Datum: shaft axis, at the level of the blades' hinges.

- Carries three folding blades at the lower end of a mixing shaft, 12.67 mm in diameter, which ends 2.5 mm below the datum. The user must be able to shift it along the shaft.
- Blades open to a 114 mm circle and reach 42 mm from their hinges. They swing from level to straight down.
- Each blade's eye is 5 mm wide and needs a flat stop 5 mm inward from its hinge: 2 to 3.5 mm above it when open, and below it when folded.
- Each hinge is a rivet with a 4 mm body and a 3 mm tail.
- With blades folded, everything passes a 52.5 mm hole.
- Loads: 60 N upward in all; 4.5 N·m if the blades jam.
- Immersed in water, detergents and solvents.
- 1,000 a year.

The hinges lie at 114/2 − 42 = 15 mm from the axis, 120° apart. Each fork has a 5.6 mm gap, 0.3 mm a side for the eye, between 3.2 mm cheeks. The gap's inner wall lies 5 mm from the hinge and is the stop for both positions. The forks' corners reach 20.9 mm from the axis, well inside the 52.5 mm hole.

The cheeks' holes differ: 4.1 mm for the rivet's body and 3.1 mm for its tail. The rivet's shoulder then grips one cheek and cannot pinch the fork.

The collar is 19 mm in diameter and 26 mm long. A boss between two forks gives an M6 set screw 6 mm of thread, 11.5 mm above the hinges.

316 resists the liquids. Three forks and a boss on one collar would take much milling, so I have it investment cast, then ream and tap it.

The model, in build123d:

```python
"""Short impeller hub."""

from build123d import *

M6 = (6, 1)
SHAFT_D = 12.7
COLLAR_D, COLLAR_BELOW, COLLAR_BOSS = 19, 7, (10, 12.5)
COLLAR_EDGE_R, WAX_BLEND = 1.5, 0.8
COLLAR_TOPS, COLLAR_SCREW_DOWN = (27, 19), 7.5  # upper and lower hub, above their pins; the set screw, below the top
BLADES = 3
PIN_R, PIN_D, PIN_TAIL_D = 15, 4, 3
FORK_W, FORK_GAP, FORK_R, FORK_HOLES = 12, 5.6, 5, (PIN_D + 0.1, PIN_TAIL_D + 0.1)
UP = (Align.CENTER, Align.CENTER, Align.MIN)
FORKS = [Rot(0, 0, k * 360 / BLADES) * Pos(PIN_R, 0, 0) for k in range(BLADES)]
COLLAR_SCREWS = [Pos(0, 0, top - COLLAR_SCREW_DOWN) * Rot(0, 0, 180) * Rot(0, 90, 0) for top in COLLAR_TOPS]
LONG_HUB, SHORT_HUB = zip(COLLAR_TOPS, COLLAR_SCREWS)


def make_hub(top, screw, machined=True):
    """Investment-cast collar with three forks; z = 0 is the level of the pins."""
    with BuildPart() as fork:
        with BuildSketch(Plane.XZ):
            Circle(FORK_R)
            Polygon((0, FORK_R), (5 - PIN_R, FORK_R), (5 - PIN_R, -COLLAR_BELOW), (-FORK_R, -COLLAR_BELOW), polar(FORK_R, -65), align=None)
        extrude(amount=FORK_W / 2, both=True)
        Box(2 * FORK_R, FORK_GAP, 2 * COLLAR_BELOW, mode=Mode.SUBTRACT)
    with BuildPart() as hub:
        with Locations((0, 0, -COLLAR_BELOW)):
            Cylinder(COLLAR_D / 2, COLLAR_BELOW + top, align=UP)
        fillet(hub.edges().sort_by(Axis.Z)[-1], COLLAR_EDGE_R)
        with Locations(screw):
            Cylinder(COLLAR_BOSS[0] / 2, COLLAR_BOSS[1], align=UP)
        fillet(hub.edges(Select.NEW), WAX_BLEND)
        with Locations(*FORKS):
            add(fork.part)
        fillet(hub.edges(Select.NEW).filter_by_position(Axis.Z, 1 - COLLAR_BELOW, top), WAX_BLEND)
        if machined:
            Hole(SHAFT_D / 2)
            with Locations(screw):
                Cylinder(M6[0] / 2, COLLAR_BOSS[1], align=UP, mode=Mode.SUBTRACT)
            with Locations(*FORKS):
                for d, side in zip(FORK_HOLES, (1, -1)):
                    Cylinder(d / 2, FORK_W / 2, rotation=(side * 90, 0, 0), align=UP, mode=Mode.SUBTRACT)
    return hub.part


result = make_hub(*SHORT_HUB)
```
